Three tension springs open our circuit breaker, and their upper ends need a common anchor across the cabinet. The side walls' inner faces are 587 mm either side of the middle.

Each spring hangs on an M12 threaded rod, which is adjusted by nuts above and below the anchor. Each rod runs in a steel sleeve 20 mm outside, and the sleeves become part of the anchor. The rods stand 225 mm left of the middle, and 246 and 314 mm right of it. They lean 15° from upright, with their tops toward the front. They cross the anchor's middle 91 mm behind the cabinet's front and 1471 mm above the floor.

With the breaker closed, each spring pulls down along its rod with 1.66 kN: 128 N m on its lever, at 77 mm. The roof is at 1579 mm. Indoors, 400 cabinets a year.

Almost 5 kN hangs on a span of 1174 mm, so I size this as a beam.

If the walls only supported its ends, the worst bending would be about 900 N m, at the rod 246 mm to the right. I choose 50 × 50 × 3 mm square tube in S235. With the sleeve holes counted as open, its section modulus there is 5.1 cm³, which gives 175 MPa. A 40 mm tube of the same wall would reach about 345 MPa and yield.

The tube is welded in leaning by 15°, like the rods. Its faces are then square to them, so the nuts sit flat and the holes are drilled straight through.

The three 20 mm holes take the sleeves. These carry the nuts' clamping force from face to face, which would otherwise press the 3 mm walls inward. The bar is sawn to the full width between the walls, drilled and painted with the frame.

CAD program (FreeCAD, mm):

```python
"""Anchor bar. Origin: its middle. x points up along the rods, z to the right; OPENING_Y counts to the left."""

import FreeCAD as App
import Part
from FreeCAD import Vector

WIDTH = 1180
WALL_T = 3
INSIDE = WIDTH / 2 - WALL_T
TUBE_T = 3
OPENING_Y = (225, -246, -314)
ANCHOR_BAR = 50
ANCHOR_SLEEVE = (20, 13)
X = Vector(1, 0, 0)


def rounded_bar(size, radius, length):
    bar = Part.makeBox(size, size, length, Vector(-size / 2, -size / 2, -length / 2))
    corners = [e for e in bar.Edges if abs(e.tangentAt(e.FirstParameter).z) > 0.99]
    return bar.makeFillet(radius, corners)


def box_section(size, wall, length):
    outside = rounded_bar(size, 2 * wall, length)
    return outside.cut(rounded_bar(size - 2 * wall, wall, length))


def drill(shape, d, points, along):
    """Holes through all."""
    for point in points:
        shape = shape.cut(Part.makeCylinder(d / 2, 4000, point - along * 2000, along))
    return shape


part = box_section(ANCHOR_BAR, TUBE_T, 2 * INSIDE)
part = drill(part, ANCHOR_SLEEVE[0], [Vector(0, 0, -y) for y in OPENING_Y], along=X)

result = part
Part.show(result)
```
